Datum: the centre of the face where a robotic hand's frame meets its wrist, Z up into the hand, Y to the palm. Sizes in mm.

- Joins the hand to a stand's column, and comes off with an ordinary key.
- Frame above: flat foot from y = −15 to 5; M3 threads at (±5, −11) and (±13.4, 1.8); 3 mm dowels at (±13.4, −5.5), standing 3 out.
- Column below: rim at z = −4, 48 outside. Its socket is 41 at the narrowest and 41.1 at z = −6.3. A 3.6 wide key on the +X side ends at z = −10.3. Holes for M3 screws lie at z = −9.5, on +Y and −Y.
- A 4.1 cable passes at (0, 10.8) through a bought grommet for an 8 hole in a 2.5 wall, with an 11 lip.
- Dust must stay out of the socket joint.
- Load: 78 N along −Y, 168 above the datum.
- Visible, handled, indoors. 300 a year.

The load bends the joint with 78 N × 168 mm = 13 N m. Tipping about the frame's back edge at y = −15, that pulls about 370 N in each of the two front M3 screws, which is light for them.

Nearly everything is round, so the ring is turned from 7075 bar, then drilled and notched, and polished because it shows. The flange is 48 mm across, level with the column. A 40.8 mm spigot, 11 mm long, enters the socket. Its 33 mm bore leaves a 4 mm floor and just clears the screw heads inside. The wall of 3.9 mm gives the two radial M3 screws their thread.

A groove 2 mm wide, down to 38.5 mm, takes a 1.5 mm O-ring, squeezed by about 13 %. The 4 mm notch, 5 mm long, fits the key, so the hand goes in only one way round. A recess 1.5 mm deep thins the floor to the grommet's 2.5 mm.

CAD program (FreeCAD, mm):

```python
"""Wrist ring."""

import math
import FreeCAD as App
import Part
from FreeCAD import Vector

RING_D, RING_H, RING_ROUND, SPIGOT_PLAY = 48, 4, 1, 0.1
SPIGOT_D, SPIGOT_L, SPIGOT_BORE, RING_FLOOR = 41, 11, 33, 4
CABLE_BORE = 8
CABLE_Y = 10.8
GROMMET_LIP = 1.5
GROMMET_SEAT_D = 11.5
SEAL_Z = -6.3
SEAL_BORE = 38.5
SEAL_GROOVE = 2
KEY_W = 4
KEY_L = 5
LOCK_Z = -9.5
LOCK_ANGLES = (270, 90)
WRIST_SCREWS = [(-5, -11), (5, -11), (-13.4, 1.8), (13.4, 1.8)]
WRIST_DOWELS = [(-13.4, -5.5), (13.4, -5.5)]
DOWEL_D = 3
DOWEL_PLAY = 0.02
LEAD_IN = 0.3
Y = Vector(0, 1, 0)
Z = Vector(0, 0, 1)


def polar(r, angle):
    return r * math.cos(math.radians(angle)), r * math.sin(math.radians(angle))


def post(at, along, d, length):
    return Part.makeCylinder(d / 2, length, at, along)


def lead_in(at, along, d):
    return Part.makeCone(d / 2 + LEAD_IN, d / 2 - LEAD_IN, 2 * LEAD_IN, at, along)


ring, spigot, end = RING_D / 2, SPIGOT_D / 2 - SPIGOT_PLAY, -RING_H - SPIGOT_L

# Half section as (radius, z), closed by the rounded top corner
corners = [(ring, -RING_ROUND), (ring, -RING_H), (spigot, -RING_H), (spigot, end + 0.5), (spigot - 0.5, end),
           (SPIGOT_BORE / 2, end), (SPIGOT_BORE / 2, -RING_FLOOR), (0, -RING_FLOOR), (0, 0), (ring - RING_ROUND, 0)]
points = [Vector(r, 0, z) for r, z in corners]
u, v = polar(RING_ROUND, 45)
rounding = Part.Arc(points[-1], Vector(ring - RING_ROUND + u, 0, -RING_ROUND + v), points[0])
profile = Part.Wire(Part.makePolygon(points).Edges + [rounding.toShape()])
wrist = Part.Face(profile).revolve(Vector(0, 0, 0), Z, 360)

wrist = wrist.cut(post(Y * CABLE_Y, -Z, CABLE_BORE, RING_FLOOR))
wrist = wrist.cut(post(Y * CABLE_Y, -Z, GROMMET_SEAT_D, GROMMET_LIP))

groove_base = Z * (SEAL_Z - SEAL_GROOVE / 2)
groove = post(groove_base, Z, RING_D, SEAL_GROOVE).cut(post(groove_base, Z, SEAL_BORE, SEAL_GROOVE))
wrist = wrist.cut(groove)

for x, y in WRIST_SCREWS:
    wrist = wrist.cut(post(Vector(x, y, 0), -Z, 3.4, RING_FLOOR))
for x, y in WRIST_DOWELS:
    wrist = wrist.cut(post(Vector(x, y, 0), -Z, DOWEL_D + DOWEL_PLAY, RING_FLOOR))
    wrist = wrist.cut(lead_in(Vector(x, y, 0), -Z, DOWEL_D))

wrist = wrist.cut(Part.makeBox(ring, KEY_W, KEY_L, Vector(0, -KEY_W / 2, end)))
for angle in LOCK_ANGLES:
    wrist = wrist.cut(post(Z * LOCK_Z, Vector(*polar(1, angle), 0), 3, ring))

result = wrist.removeSplitter()
Part.show(result)
```
